One person carries this jack by a handle that swings on two pivots, one each side of its round body. Heights are from the pivots' axis.

- Pivots: 6 mm journals on one horizontal axis. Each is free between shoulders 55.0 and 57.9 mm from the jack's centre.
- The body is 106 mm across at the pivots. The cap above it is 79 mm across and reaches 47 mm; the saddle is 43 mm across and reaches 67 mm.
- Upright, the handle must clear the saddle with room for fingers. The locker allows 122 mm.
- In use it must fold down out of the load's way.
- Load: 11 kg, so 108 N, with jerks.
- Outdoors, gripped with gloves; 50,000 a year.

A flat bow can do all of this, so I blank it from 2.5 mm S355 strip, 18 mm wide, pierce both eyes and bend two corners to a 4 mm inside radius. The legs are 110.4 mm apart inside, which sets each one 0.2 mm from its inner shoulder and leaves 0.2 mm outside.

The top stands 120 mm above the pivots, so there are 50.5 mm between saddle and bar. Gloved fingers want about 50 mm; a top at 94 mm would leave only 24.5 mm and miss by some 25 mm. The height stays within the locker's 122 mm. Swung down, the bar comes to rest against the body, well below the cap.

Taken as a simple beam, the bar sees 108 × 110 / 4 = 2970 N·mm on a section modulus of 18.8 mm³. That is 158 MPa, so a jerk of twice the weight still stays below yield. The eyes are rounded to the strip's full width, with 6.3 mm holes that turn freely on the journals.

The model, in CadQuery:

```python
"""Carry handle."""

import cadquery as cq

SHELL_D = 106
HANDLE_W = 18
HANDLE_T = 2.5
HANDLE_R = 4
HANDLE_H = 120
STUD_HOLE = 6.3
STUD_GAP = 2
HANDLE_X = SHELL_D / 2 + STUD_GAP + 0.2

inside = (
    cq.Workplane("XY", origin=(0, 0, -HANDLE_W))
    .box(2 * HANDLE_X, 2 * HANDLE_W, HANDLE_W + HANDLE_H - HANDLE_T, centered=(True, True, False))
    .edges(">Z and |Y")
    .fillet(HANDLE_R)
)

stud_holes = cq.Workplane("YZ").circle(STUD_HOLE / 2).extrude(SHELL_D, both=True)

handle = (
    cq.Workplane("YZ")
    .moveTo(-HANDLE_W / 2, 0)
    .lineTo(-HANDLE_W / 2, HANDLE_H)
    .lineTo(HANDLE_W / 2, HANDLE_H)
    .lineTo(HANDLE_W / 2, 0)
    .threePointArc((0, -HANDLE_W / 2), (-HANDLE_W / 2, 0))
    .close()
    .extrude(HANDLE_X + HANDLE_T, both=True)
    .edges(">Z and |Y")
    .fillet(HANDLE_R + HANDLE_T)
    .cut(inside)
    .cut(stud_holes)
)

result = handle
```
